The outfeed table of a small planer: planed wood slides over it, so its top must be flat and smooth.

- Datums: drum axis, table surface, middle plane.
- The knives sweep a 28 mm radius about an axis 28 mm below the surface. Begin 14 mm behind that axis; end about 200 mm behind it.
- Width 111 mm. The housing's seat is 9 mm below the surface.
- Countersunk 4.2 mm screws into the housing, 38 and 154 mm behind the axis; M4 screws into a tail bracket at 182 mm. All are 42 mm either side of the middle. The bracket's top is level with the housing's seat, and runs from 167 mm behind the axis to the table's end.
- A folding foot, 10 x 16 mm, turns on a 3 x 28 mm pin 173 mm behind the axis and 7.5 mm below the surface. It folds rearward, reaching 16.5 mm from the pin, and its front face stops on this part when upright.
- Load 200 N down anywhere, 60 N along.
- 30,000 a year.

Flatness, stiffness and low mass point to a ribbed aluminium die casting, A380, with the top milled after casting.

The shoe is 9 mm deep, but most of it is a 4 mm plate. Ribs 3 mm wide run both ways behind it, and each screw has its own 11 mm boss. The first 14 mm behind the mouth stays unpocketed, because the lip is undercut there: 1.2 mm thick at its edge, then sloping away. That brings the table close to the cut and still leaves 2 mm to the knives' circle.

Screw holes are countersunk to 9.4 mm, so heads lie below the surface and can't mark the wood.

The foot gets a window with about 0.3 mm at each side, and its front wall is the upright stop. A groove across the underside holds the pin. It is open below, so the pin drops in and the bracket closes it; no cross-drilling is needed.

The model, in CadQuery:

```python
"""Rear shoe.

x runs rearward from a point 47 mm behind the drum axis; z = 0 is the table surface.
FOOT begins with the pin's x and its height on a scale that has the surface at 190; that height is not used here.
"""

from math import atan, cos, sin
import cadquery as cq

DRAFT = 1
SHOE_T = 9
SHOE_HALF = 55.5
SHOE_PLATE = 4
REAR_LIP = -33
TAIL_X = 148
SHOE_SCREW_Y, SHOE_SCREW_X, TAIL_SCREW_X, SHOE_SINK = 42, (-9, 107), 135, 4.7
FOOT, FOOT_T, FOOT_W, FOOT_L, PIN_D, PIN_L = (126, 182.5), 10, 16, 16.5, 3, 28


def tail_outline(front, half, z=0):
    """Plan of the rear shoe, with its crowned end."""
    slope, crown = atan(1 / 6), 4 * half
    centre = TAIL_X + half / 6 - crown / cos(slope)
    x, y = centre + crown * cos(slope), crown * sin(slope)
    return (
        cq.Workplane("XY", origin=(0, 0, z))
        .moveTo(front, -half)
        .lineTo(TAIL_X, -half)
        .lineTo(x, -y)
        .threePointArc((centre + crown, 0), (x, y))
        .lineTo(TAIL_X, half)
        .lineTo(front, half)
        .close()
    )


def rounded_rect(length, width, radius):
    return cq.Sketch().rect(length, width).vertices().fillet(radius)


SHOE_HOLES = [(x, s * SHOE_SCREW_Y) for x in (*SHOE_SCREW_X, TAIL_SCREW_X) for s in (-1, 1)]

front, back = FOOT[0] - FOOT_T / 2 - 0.1, FOOT[0] + FOOT_L + 0.7
foot_x, foot_l = (front + back) / 2, back - front

# The pockets, less the ribs and bosses that stand in them
rib_top = -SHOE_PLATE + 1
rib_h = SHOE_T + rib_top
long_ribs = (
    cq.Workplane("XY", origin=(0, 0, rib_top))
    .pushPoints([((front - 40) / 2, y) for y in (-20, 20)])
    .rect(front + 40, 3)
    .extrude(-rib_h, taper=4)
)
cross_ribs = (
    cq.Workplane("XY", origin=(0, 0, rib_top))
    .pushPoints([(30, 0), (70, 0)])
    .rect(3, 120)
    .extrude(-rib_h, taper=4)
)
screw_bosses = (
    cq.Workplane("XY", origin=(0, 0, rib_top))
    .pushPoints(SHOE_HOLES)
    .circle(11 / 2)
    .extrude(-rib_h, taper=4)
)
foot_boss = (
    cq.Workplane("XY", origin=(foot_x, 0, rib_top))
    .placeSketch(rounded_rect(foot_l + 8, PIN_L + 8, 2))
    .extrude(-rib_h, taper=4)
)
pockets = (
    tail_outline(REAR_LIP + 11, SHOE_HALF, -SHOE_T)
    .offset2D(-3, "intersection")
    .extrude(SHOE_T - SHOE_PLATE, taper=4)
    .cut(long_ribs)
    .cut(cross_ribs)
    .cut(screw_bosses)
    .cut(foot_boss)
)

# The lip is cut back round the drum
undercut = (
    cq.Workplane("XZ")
    .polyline([
        (REAR_LIP, -1.2),
        (REAR_LIP + 13, -SHOE_T - 1),
        (REAR_LIP - 2, -SHOE_T - 1),
        (REAR_LIP - 2, -1.2),
    ])
    .close()
    .extrude(60, both=True)
)

# Openings for the foot and its pin
foot_hole = (
    cq.Workplane("XY", origin=(foot_x, 0, -SHOE_T))
    .placeSketch(rounded_rect(foot_l + 0.6, FOOT_W + 1.2, 0.8))
    .extrude(SHOE_T + 1, taper=2)
)
pin_slot = (
    cq.Workplane("XY", origin=(FOOT[0], 0, -SHOE_T))
    .rect(3.2, PIN_L + 0.6)
    .extrude(0.1 + PIN_D, taper=2)
)

shoe = (
    tail_outline(REAR_LIP, SHOE_HALF)
    .extrude(-SHOE_T, taper=2)
    .cut(undercut)
    .cut(pockets)
    .cut(foot_hole)
    .cut(pin_slot)
)

result = (
    shoe.faces(">Z")
    .workplane(origin=(0, 0, 0))
    .pushPoints(SHOE_HOLES)
    .cskHole(2 * 2.25, 2 * SHOE_SINK, 90)
)
```
